This is the hinge-side upright of a small cabinet door, 596 wide and 3.5 kg. Datum: mid-height, at the door's outer edge.

- The opening is 555 mm high; leave 2 mm at top and bottom.
- Two hinges sit at heights of ±154, with their pins 1 mm outside the edge. Each door leaf has two M6 countersunk holes, 16 from the pin and 14 above and below the hinge's middle. An M6 x 16 screw reaches 11 mm past the leaf.
- Top and bottom rails butt against the inner side. Their ends have M4 threads 11 mm from the door's top and bottom edges.
- A 5 mm panel in a rubber channel, 8.2 wide and 8 deep, enters from the inner side.

The door hangs by this piece alone. Two dozen a year.

The panel needs a groove along the full length, so I start from grooved door edging in 6063, 30 x 12 mm, saw it to 551 mm and anodise it. Milling a groove into bar would only add time.

The door's weight acts about 299 mm from the pins. Over the 308 mm between the hinges that is 34 N x 299 / 308 = 33 N of pull at each.

The hinge screws go into M6 threads through the full 12 mm, 15 mm from the edge. There the section is solid, for the groove starts at 22, and the screw's 11 mm don't come out at the back.

At each end a countersunk M4 hole runs through the 30 mm width, 11 mm from the end, into the rail. All holes are drilled in a jig.

CAD program (CadQuery, mm):

```python
"""Lower hinge stile."""

import cadquery as cq

CELL = 30
SLOT = 8.2
POST = 2 * CELL
FRAME_Z = 115
WAIST_Z = 760
SILL_Z = FRAME_Z + CELL
CABINET_H = WAIST_Z - SILL_Z - POST
DOOR_GAP = 2
DOOR_T = 12
EDGE_W = 30
GROOVE_DEEP = 8
LOWER_DOOR_H = CABINET_H - 2 * DOOR_GAP
LOWER_HINGES = (-154, 154)
HINGE_DX = 16
HINGE_DZ = 14
CORNER_SCREW = 11
BOTH = (-1, 1)
CLEARANCE = {3: 3.4, 4: 4.5, 5: 5.5, 6: 6.6, 8: 9}


def sunk(places, size):
    """Clearance hole for a countersunk screw, ISO 10642."""
    return places.cskHole(CLEARANCE[size], round(2.24 * size, 2), 90)


def edging(width, length):
    """Door edging: x runs inward from the door's edge, the front face is y = 0."""
    groove = (
        cq.Workplane("XY")
        .box(GROOVE_DEEP, SLOT, length, centered=(False, False, True))
        .translate((width - GROOVE_DEEP, (DOOR_T - SLOT) / 2, 0))
    )
    return (
        cq.Workplane("XY")
        .box(width, DOOR_T, length, centered=(False, False, True))
        .edges("|Z")
        .fillet(0.5)
        .cut(groove)
    )


def stile_holes(height):
    return [(s * (height / 2 - CORNER_SCREW), DOOR_T / 2) for s in BOTH]


def hinge_holes(hinges):
    return [(HINGE_DX - DOOR_GAP / 2, z + s * HINGE_DZ) for z in hinges for s in BOTH]


part = edging(EDGE_W, LOWER_DOOR_H)
part = sunk(part.copyWorkplane(cq.Workplane("ZY")).pushPoints(stile_holes(LOWER_DOOR_H)), 4)
part = part.copyWorkplane(cq.Workplane("XZ")).pushPoints(hinge_holes(LOWER_HINGES)).hole(6)

result = part
```
